Twenty a year are needed of a small pin on which a drone's camera tilts, one on each side. Distances are along the hinge axis from the camera's middle.

- Camera: ABS case, side face at 13 mm, with an M2 thread 5 mm deep.
- Clamp: from 17.6 to 23.6 mm, with a 3 mm bore. An M3 set screw presses on the pin there and holds the tilt; the pin must turn with the camera.
- A loose spacing collar with a 3.1 mm bore fills the gap between camera and body.
- Body: from 15 to 17.5 mm and from 23.7 to 27 mm, with a 3.4 mm hole through both. The pin goes in from outside and is tightened there; nothing may stick out.
- Load: up to 1.7 N across the pin, from air and acceleration.
- Outdoor use, dry.

A set screw bears on this pin each time the tilt is changed, so it is turned from quenched and tempered 42CrMo4, which resists denting, and blackened.

The body is 2.97 mm in diameter, which turns freely in the 3 mm bore until the screw is tightened. It is 12 mm long: from the camera's face it passes the clamp by 1.4 mm and ends 2 mm inside the wall's outer face.

An M2 stub, 4 mm long, screws into the camera until the shoulder seats. Behind the shoulder the thread runs out into a neck, 1.5 mm across and 1.3 mm long, so the shoulder can close fully. The neck is the weakest section, and its far end lies 5.9 mm from the clamp: 1.7 N × 5.9 mm / 0.33 mm³ = 30 MPa, which is slight.

A slot, 0.8 mm wide and 1 mm deep, takes a screwdriver through the wall. A little epoxy on the stub's thread keeps the pin turning with the camera; liquid thread locker can crack the ABS case.

The model, in CadQuery:

```python
"""Pivot pin. z = 0 is the shoulder, which seats on the camera's side face, 13 mm from its middle; +z points outward."""

import cadquery as cq

PIN_D, PIN_L, PIN_STUB, PIN_SLOT = 3, 12, 4, (0.8, 1)
PIN_PLAY, PIN_RELIEF = 0.03, (1.5, 1.3)
LEAD = 0.3


def turned(points):
    """A half section, radius against height, to revolve about z."""
    return cq.Workplane("XZ").polyline(points).close()


r = (PIN_D - PIN_PLAY) / 2
pin = turned([(0, -PIN_STUB), (0.7, -PIN_STUB), (1, 0.3 - PIN_STUB), (1, -PIN_RELIEF[1]), (PIN_RELIEF[0] / 2, -PIN_RELIEF[1]), (PIN_RELIEF[0] / 2, 0),
              (r, 0), (r, PIN_L - LEAD), (r - LEAD, PIN_L), (0, PIN_L)]).revolve(360, (0, 0, 0), (0, 1, 0))
slot = cq.Workplane("XY", origin=(0, 0, PIN_L - PIN_SLOT[1])).box(PIN_D, *PIN_SLOT, centered=(True, True, False))

result = pin.cut(slot)
```
